Inside the column of a welding tractor, a Tr16 × 4 screw raises and lowers the beam by 100 mm. This part is the fixed nut. It stands on a steel boss with a 24 mm H7 bore, 22 mm deep; the boss's top is the datum.

With the beam right up, the screw's tip is 83 mm above the datum. With the beam down, it is 17 mm below it. The screw is threaded for 135 mm from its tip. A post with a 38 mm bore slides down round the nut. Raising the loaded beam takes 1,200 N, friction included, and the nut must not turn with the screw. It is greased at assembly and hard to reach afterwards. 300 a year are needed.

The screw's tip never comes lower than 83 mm when the beam is up, so a thread down in the boss would lose it. I therefore lift the thread to the top of a tall tube, from 87 to 113 mm. There it meets the screw over its whole length at both ends of the travel.

Below the thread a 17 mm bore lets the screw sink in. The bore runs right through the stem, which ends 18 mm below the datum, 1 mm beyond the tip's lowest place.

Phosphor bronze runs well on steel with little grease. Some 5.5 full turns of about 88 mm² share 1,200 N, or 2.5 MPa, so wear is slow. The thread is chased, and both its ends are chamfered past the root; the drill's point forms the inner chamfer.

The 27 mm tube stays 5.5 mm clear of the post. Its shoulder carries the load on the boss, and the 24.04 mm stem is pressed in, which keeps the nut from turning.

The part in CadQuery (millimetres):

```python
"""Lift nut."""

import math
import cadquery as cq

TIGHT = 0.04
PLAY = 0.2
LEAD_IN = 0.5
TR16 = (16, 4)
TR16_END = 2.5
SADDLE_Z = 135
FLANGE_H = 12
LIFT_NUT_TOP = 270
LIFT_TIP = 240


def lead_thread(size, zs):
    """The turns of a nut's groove, trapezoidal to ISO 2904, with 0.2 of end play. A nut's place is that of its screw."""
    d, pitch = size
    pitch_d, width = d - pitch / 2, pitch / 2 + PLAY / 2
    slope = math.tan(math.radians(15))
    floor_h, mouth_h = pitch / 4 + 0.25, -(pitch / 4 + 0.2)
    floor_w, mouth_w = width / 2 - floor_h * slope, width / 2 - mouth_h * slope
    turn = (
        cq.Workplane("XZ")
        .polyline([
            (pitch_d / 2 + floor_h, floor_w),
            (pitch_d / 2 + mouth_h, mouth_w),
            (pitch_d / 2 + mouth_h, -mouth_w),
            (pitch_d / 2 + floor_h, -floor_w),
        ])
        .close()
        .sweep(cq.Wire.makeHelix(pitch, pitch, pitch_d / 2), isFrenet=True)
        .rotate((0, 0, 0), (0, 0, 1), 180)
    )
    first, last = math.floor(zs[0] / pitch - 0.45), math.ceil(zs[1] / pitch + 0.45)
    return [turn.translate((0, 0, k * pitch)) for k in range(first, last)]


COLUMN_Z = SADDLE_Z + FLANGE_H
LIFT_NUT_Z, LIFT_NUT_L = COLUMN_Z + 10, 26
LIFT_NUT_BORE, LIFT_NUT_POINT = 17, 118  # the drill's point chamfers the inner end of the thread
blank = False

top = LIFT_NUT_TOP - LIFT_NUT_Z
floor, cone = top - LIFT_NUT_L, TR16_END / math.tan(math.radians(LIFT_NUT_POINT / 2))
spigot_r = (24 + TIGHT) / 2

nut = (
    cq.Workplane("XZ")
    .polyline([
        (LIFT_NUT_BORE / 2, -18),
        (spigot_r - LEAD_IN, -18),
        (spigot_r, -18 + LEAD_IN),
        (spigot_r, 0),
        (13.5, 0),
        (13.5, top - 1),
        (12.5, top),
        (6 + TR16_END, top),
        (6, top - TR16_END),
        (6, floor + cone),
        (LIFT_NUT_BORE / 2, floor),
    ])
    .close()
    .revolve(360, (0, 0, 0), (0, 1, 0))
)
if not blank:
    for turn in lead_thread(TR16, (LIFT_NUT_TOP - LIFT_NUT_L - LIFT_TIP, LIFT_NUT_TOP - LIFT_TIP)):
        nut = nut.cut(turn.translate((0, 0, LIFT_TIP - LIFT_NUT_Z)))

result = nut
```
